- Hot gas from a breaking arc leaves each pole of a circuit breaker at the supply end. This part closes that end, lets the gas through at 500 mm² or more, and holds back the arc itself.
- It drops into a slot of the case from above, before the cover goes on. The slot is 4.2 mm wide and 66.2 mm long at its foot, 5 mm and 67 mm at the case's seam.
- Datum: the slot's foot. The seam is 44 mm above it, and the cover leaves room up to 49.2 mm.
- Outside the slot, the opening is 61 mm wide and ends at the seam. Above that the cover backs the part.
- The steel plates that split the arc stand 4 mm inside, from 5 to 36 mm above the foot.
- Gas pressure pushes it outwards, at faults of up to 20 kA. Live terminals lie just beyond, so it must insulate.
- 60,000 a year, one for each of three poles.

One large opening would let the arc follow the gas out to the terminals. Many small holes split the flow and cool it on their walls. I use 28 holes of 5 mm, which give 28 × 19.6 = 550 mm².

They stand in staggered rows of six and five, 9 mm apart in every direction. That leaves webs of 4 mm, as wide as the sheet is thick, so they survive punching. The top row ends 42.6 mm above the foot, below the seam, so the cover blocks none of it.

The sheet is vulcanised fibre, which insulates, stands short contact with hot gas and can be die-cut. At 4 mm it slides into the slot, which narrows from 5 to 4.2 mm.

The outline is 66 x 49 mm. It laps the 61 mm opening by at least 2.5 mm on each side and the cover by 5 mm at the top, so the pressure seats it on three edges and it needs no fixing. Whether it withstands a full short circuit has to be tested.

The part in FreeCAD (millimetres):

```python
"""Vent baffle, lying flat, its height along y. The origin is the sheet's middle, 24.5 mm above the slot's foot."""

import FreeCAD as App
import Part
from FreeCAD import Vector

SEAT = 19
BAFFLE_W, BAFFLE_T, BAFFLE_TOP, VENT_D, VENT_PITCH = 66, 4, 73, 5, (9, 7.8)
COPPER_T = 5
COPPER_TOP = SEAT + COPPER_T
vents = True

baffle_h = BAFFLE_TOP - COPPER_TOP
sheet = Part.makeBox(BAFFLE_W, baffle_h, BAFFLE_T,
                     Vector(-BAFFLE_W / 2, -baffle_h / 2, -BAFFLE_T / 2))

# Round the four upright corners
corners = [e for e in sheet.Edges if abs(e.CenterOfMass.z) < 0.01]
sheet = sheet.makeFillet(1, corners)

if vents:
    holes = []
    # Staggered rows: 3 rows of 6 with 2 rows of 5 between them
    for columns, rows in ((6, 3), (5, 2)):
        for i in range(columns):
            for j in range(rows):
                x = (i - (columns - 1) / 2) * VENT_PITCH[0]
                y = (j - (rows - 1) / 2) * 2 * VENT_PITCH[1]
                holes.append(Part.makeCylinder(VENT_D / 2, BAFFLE_T + 2,
                                               Vector(x, y, -BAFFLE_T / 2 - 1)))
    sheet = sheet.cut(Part.makeCompound(holes))

result = sheet
Part.show(result)
```
